Between a grab's rotator and the excavator's quick coupler sits a bracket. This job is its bottom piece, 120 a year.

From the rotator's axis:
- The rotator's top has a 168 mm spigot, 25 mm high, and twelve M16 threads, 26 mm deep, on a 216 mm circle. The first is 15° from the bracket's crosswise centreline.
- Two upright cheeks, 25 mm thick and 512.5 mm long, stand on top. Their inner faces are 272 mm apart, centred on the axis.
- The hanging load is 59 kN, and levering adds a tilting moment of up to 61 kNm.
- It lives outdoors.

A flat plate covers everything asked here. S355 welds to the cheeks, and the laser cuts the outline, the centre hole and the bolt holes in one setting, with no machining afterwards. Paint on the welded bracket keeps off the rust. The face that meets the rotator and the seats of the bolts' washers are masked, because paint there would creep and slacken the bolts; once these are tight, paint goes over their heads and the joint's edge.

The plate is 400 × 530 mm with 10 mm corner radii. That leaves 39 mm outside each cheek and almost 9 mm beyond its ends, so a fillet weld can run all round.

The centre hole is 168.5 mm, a loose fit on the spigot that a laser can hold. Twelve 18 mm holes take the bolts. With the plate 20 mm thick, an M16 × 45 bolt on a 3.4 mm washer has 45 − 20 − 3.4 = 21.6 mm in the thread.

At 61 kNm the most loaded bolt sees 4 × 61 / (12 × 0.216) = 94 kN, and its share of the hanging load adds 59 / 12 = 5 kN, which makes 99 kN. That is close to the 110 kN or so that a class 10.9 M16 can be tightened to, so bolts and plate both belong in the first load test. Class 8.8 stops near 80 kN and must not be fitted here.

CAD program (FreeCAD, mm):

```python
"""Bracket base."""

import FreeCAD as App
import Part
from FreeCAD import Vector
from math import cos, radians, sin


def polar(r, angle):
    return r * cos(radians(angle)), r * sin(radians(angle))


def ring_of(r, count, first=0):
    return [polar(r, first + 360 * k / count) for k in range(count)]


M16_CLEAR = 18
BOSS_TOP_D = 168
BRACKET_BOLTS = ring_of(108, 12, 15)
BASE_W = 400
BASE_L = 530
BRACKET_T = 20


def holes(places, d, length, z=0):
    """Holes along +z from the height z."""
    return [Part.makeCylinder(d / 2, length, Vector(x, y, z)) for x, y in places]


base = Part.makeBox(BASE_W, BASE_L, BRACKET_T, Vector(-BASE_W / 2, -BASE_L / 2, 0))
corners = [
    e for e in base.Edges
    if abs(e.Vertexes[0].Z - e.Vertexes[-1].Z) > BRACKET_T / 2
]
base = base.makeFillet(10, corners)
base = base.cut(holes([(0, 0)], BOSS_TOP_D + 0.5, BRACKET_T))
base = base.cut(holes(BRACKET_BOLTS, M16_CLEAR, BRACKET_T))

result = base
Part.show(result)
```
